Three motor leads pass from a wet, hot coil tray into a sealed electronics room. This part closes the opening round them.
- Opening: 11 x 13 mm with 2.5 mm corner radii, in a metal plate 2.5 mm thick. Datum: the opening's centre at half the plate's thickness.
- Leads: three, 3 mm across their silicone insulation, side by side at 4 mm pitch along the 13 mm side. They cross the datum sloping down at 35 degrees, in line with the 11 mm side.
- Room: 1.5 mm above the plate, 6 mm below it.
- It goes in from above by hand, before the leads are drawn through, and must stay put while they are pulled.
- Hosing, spray and coil heat above; dry below.
- 30,000 a year.

The seal must grip both the metal and the insulation, and stand coil heat, so it is moulded in silicone.

The neck is 11.4 x 13.4 mm and is squeezed 0.2 mm on every side of the opening. A 0.8 mm flange, 1 mm wider all round, rests on the plate and fits under the 1.5 mm limit. Below the plate a 0.8 mm barb flares at 45 degrees from slightly less than the opening to 0.7 mm beyond it. It enters easily from above and resists being pulled back.

The three bores are 2.7 mm for 3 mm leads, and 1.3 mm of rubber remains between them. They follow the 35 degree slope, since a lead bent inside a straight bore would open a gap on one side. In the mould a slide with three pins forms them, while the body parts across its middle.

The model, in FreeCAD:

```python
"""Phase grommet, drawn where it sits in the product, with Z up: the datum, the opening's centre at half the plate's thickness, is at (-24, 0, 25.25). The deck is the plate's top, the ceiling its underside."""

import FreeCAD as App
import Part
from FreeCAD import Vector
from math import cos, radians, sin

DECK_Z = 26.5
CEILING_Z = 24
PHASE_SLOPE = 35
PHASE_PITCH = 4
WINDOW_X, WINDOW_L, WINDOW_W, WINDOW_R, GROMMET_LIP, PHASE_BORE = -24, 11, 13, 2.5, 0.8, 2.7


def phase_ways():
    """The axes of the three leads where they pass the middle of the deck."""
    slope = Vector(cos(radians(PHASE_SLOPE)), 0, -sin(radians(PHASE_SLOPE)))
    return [(Vector(WINDOW_X, k * PHASE_PITCH, (DECK_Z + CEILING_Z) / 2), slope) for k in (-1, 0, 1)]


def window_outline(z, over):
    """The window's rounded outline at height z, larger by over on every side."""
    r = WINDOW_R + over
    x0, x1 = WINDOW_X - WINDOW_L / 2 - over, WINDOW_X + WINDOW_L / 2 + over
    y0, y1 = -WINDOW_W / 2 - over, WINDOW_W / 2 + over
    up = Vector(0, 0, 1)
    return Part.Wire([
        Part.makeLine(Vector(x0 + r, y0, z), Vector(x1 - r, y0, z)),
        Part.makeCircle(r, Vector(x1 - r, y0 + r, z), up, 270, 360),
        Part.makeLine(Vector(x1, y0 + r, z), Vector(x1, y1 - r, z)),
        Part.makeCircle(r, Vector(x1 - r, y1 - r, z), up, 0, 90),
        Part.makeLine(Vector(x1 - r, y1, z), Vector(x0 + r, y1, z)),
        Part.makeCircle(r, Vector(x0 + r, y1 - r, z), up, 90, 180),
        Part.makeLine(Vector(x0, y1 - r, z), Vector(x0, y0 + r, z)),
        Part.makeCircle(r, Vector(x0 + r, y0 + r, z), up, 180, 270),
    ])


def grommet_body():
    """A flange on the deck, a neck that is squeezed in the window, and a barb under the ceiling."""
    flange = Part.Face(window_outline(DECK_Z, 1)).extrude(Vector(0, 0, GROMMET_LIP))
    neck = Part.Face(window_outline(CEILING_Z, 0.2)).extrude(Vector(0, 0, DECK_Z - CEILING_Z))
    # The barb flares at 45 degrees
    barb = Part.makeLoft([
        window_outline(CEILING_Z - GROMMET_LIP, -0.1),
        window_outline(CEILING_Z, -0.1 + GROMMET_LIP),
    ], True, True)
    return neck.multiFuse([flange, barb]).removeSplitter()


grommet = grommet_body()
for point, slope in phase_ways():
    grommet = grommet.cut(Part.makeCylinder(PHASE_BORE / 2, 2 * WINDOW_L, point - slope * WINDOW_L, slope))

result = grommet
Part.show(result)
```
